A robot's hull is bolted down on 50 mm square steel tubes with 3 mm walls. M12 bolts of grade 8.8 go right through the tubes from top to bottom and are tightened to about 40 kN, which would crush them; this part has to carry that force inside the tube. Its ends must come flush with the tube's outer faces, under a sheet floor above and a 24 mm washer below. The frame is welded, so hole places vary by about a millimetre. 160 a year.

A length of round tube between the two bolted faces is the plainest answer: the bolt passes through it and squeezes it endwise.

The bore is 14 mm, so an M12 bolt can shift 1 mm each way and still find its hole in the hull. With 20 mm outside the ring has 160 mm² of steel, and 40 kN gives 250 MPa. S355 takes that; mild S235 would yield before the bolt was tight. The 20 mm end also lies wholly under the 24 mm washer.

It is sawn to 50 mm, the full height of the beam, so it goes through both walls and is welded to them at the faces. The square tube then can't sink under the bolt. The beads are dressed flush afterwards, or the hull would rock on them.

CAD program (OpenSCAD, mm):

```openscad
// Beam sleeve.

$fn = 96;

BEAM = 50;
BEAM_SLEEVE = [14, 20];

eps = 0.01;

module sleeve(bore, outside, length) {
    difference() {
        cylinder(d = outside, h = length);
        translate([0, 0, -eps])
            cylinder(d = bore, h = length + 2 * eps);
    }
}

sleeve(BEAM_SLEEVE[0], BEAM_SLEEVE[1], BEAM);
```
